A grinder's tailstock holds work on a sprung centre, a 20 mm shaft whose point stands 75 mm ahead of the tailstock's boss, and this sleeve guides it; 200 a year. From the boss's front face on the centre line, the boss is 76 mm long with a 32 mm bore, and behind it a cap with an M30x1.5 thread clamps the sleeve and backs the spring. A lever with an 18 mm upright spindle stands 32 mm ahead of the boss, its shoulder 26 mm above the centre line, and draws the centre back by a pin; an M6 screw from the side, 5.5 mm below that shoulder, limits its swing. An M8 screw parallel to the centre line, 36 mm below it, comes through the tailstock to 20 mm ahead of the boss's face and stops the sleeve from turning, above a ledge of the tailstock 67 mm below the centre line; the point bears 125 N of work and the spring pushes with up to about 150 N.

Round guide, upright hub and downward leg meet at right angles. A sand casting in iron forms them in one piece, and iron is a good partner for a sliding steel shaft.

The rear is turned to 31.96 mm for the boss and ends in the M30x1.5 thread. A 40 mm collar in front meets the boss's face, so the cap pulls the sleeve tight over the full 76 mm. A 20 mm bore runs right through.

At the boss's face the work's weight gives 125 N x 75 mm = 9.4 N m. On a 32 mm tube with a 20 mm bore that is about 3.5 N/mm², so the wall is ample.

The hub's 18 mm bore opens into the guide, where the lever's pin reaches the centre. The leg hangs far enough down to take the M8 screw, and a spot face seats a lock nut on the M6 screw.

The model, in FreeCAD:

```python
"""Quill sleeve, where it sits in the tailstock: the tailstock boss's front face is at x = 42, the centre line at y = 0, z = 130, and the point looks to -x."""

import math
import FreeCAD as App
import Part
from FreeCAD import Vector

RIGHT = Vector(1, 0, 0)
BACK = Vector(0, 1, 0)
UP = Vector(0, 0, 1)
OUTER_DRAFT = 1.5

CENTRE_HEIGHT = 130
LEVER_AT = Vector(10, 0, 156)
LEVER_NUT = Vector(LEVER_AT.x, 13, LEVER_AT.z - 5.5)
LEVER_SCREW = LEVER_NUT + BACK * 5.3
LEVER_SCREW_SIZE = (6, 12)
QUILL_START = 42
QUILL_END = 118
QUILL_THREAD = (30, 1.5)
SLEEVE_SCREW = Vector(106, 0, 94)
SLEEVE_SCREW_D = 8


def outline(corners, y, r):
    """A square-cornered outline of (x, z) with rounded corners, drawn in by the draft at y."""
    inset = abs(y) * math.tan(math.radians(OUTER_DRAFT))
    points = [Vector(x, y, z) for x, z in corners]
    arcs = []
    for i, point in enumerate(points):
        a = (point - points[i - 1]).normalize()
        b = (points[(i + 1) % len(points)] - point).normalize()
        turn = round(a.x * b.z - a.z * b.x)  # 1 at outside corners, -1 at inside corners
        corner = point + (b - a) * (turn * inset)
        radius = r - turn * inset
        middle = corner + (b - a) * (radius * (1 - math.sqrt(0.5)))
        arcs.append((corner - a * radius, middle, corner + b * radius))
    edges = []
    for i, arc in enumerate(arcs):
        edges.append(Part.LineSegment(arcs[i - 1][2], arc[0]).toShape())
        edges.append(Part.Arc(*arc).toShape())
    return Part.Wire(edges)


def parted(corners, y, r):
    """A cast prism, with draft both ways from the parting at 0."""
    return Part.makeLoft([outline(corners, at, r) for at in (-y, 0, y)], True, True)


def spun(corners):
    """A section of (diameter, x) turned about the centre line."""
    points = [Vector(x, d / 2, CENTRE_HEIGHT) for d, x in corners]
    section = Part.Face(Part.makePolygon(points + points[:1]))
    return section.revolve(Vector(0, 0, CENTRE_HEIGHT), RIGHT, 360)


def bore(d, start, end, at, way):
    """A round cutter between two distances from a point."""
    return Part.makeCylinder(d / 2, end - start, at + way * start, way)


def neck(d, pitch):
    """The diameter of a thread's relief groove."""
    return round(d - 1.5 * pitch, 1)


def quill_sleeve_casting():
    low, high = -14.5, QUILL_START + 2.5
    barrel = spun([(0, low), (40, low), (40, high), (0, high)])
    barrel = barrel.makeFillet(4, [e for e in barrel.Edges if isinstance(e.Curve, Part.Circle)])
    boss = Part.makeCylinder(14, LEVER_AT.z - CENTRE_HEIGHT, Vector(LEVER_AT.x, 0, CENTRE_HEIGHT))
    foot = parted([(6, 65), (41, 65), (41, 73), (36, 73), (36, CENTRE_HEIGHT), (11, CENTRE_HEIGHT), (11, 73), (6, 73)], 14, r=2)  # its screw keeps it from turning
    casting = barrel.fuse(boss).fuse(foot).removeSplitter()

    # the inside corners, where the boss and the foot meet the barrel
    corners = [
        e for e in casting.Edges
        if all(abs(math.hypot(v.Y, v.Z - CENTRE_HEIGHT) - 20) < 0.01 and -10 < v.X < 40 for v in e.Vertexes)
    ]
    return casting.makeFillet(3, corners)


end = QUILL_END + 12
centre = Vector(0, 0, CENTRE_HEIGHT)
sleeve = quill_sleeve_casting()
sleeve = sleeve.cut(bore(50, QUILL_START, end + 5, centre, RIGHT))

quill_d = 32 - 0.04
neck_d = neck(*QUILL_THREAD)
thread_d = QUILL_THREAD[0]
quill = spun([
    (0, QUILL_START - 2),
    (quill_d, QUILL_START - 2),
    (quill_d, QUILL_END - 3),
    (neck_d, QUILL_END - 3),
    (neck_d, QUILL_END),
    (thread_d, QUILL_END),
    (thread_d, end - 1),
    (thread_d - 2, end),
    (0, end),
])
sleeve = sleeve.fuse(quill)

screw_d, screw_length = LEVER_SCREW_SIZE
for cutter in (
    bore(42, -15, -12, centre, RIGHT),
    bore(20, -15, end + 1, centre, RIGHT),
    bore(18, -26, 1, LEVER_AT, UP),
    bore(SLEEVE_SCREW_D, -100, -65, SLEEVE_SCREW, RIGHT),
    bore(13, 0, 10, LEVER_NUT, BACK),
    bore(screw_d, -screw_length - screw_d / 2, screw_d, LEVER_SCREW, BACK),
):
    sleeve = sleeve.cut(cutter)

result = sleeve.removeSplitter()
Part.show(result)
```
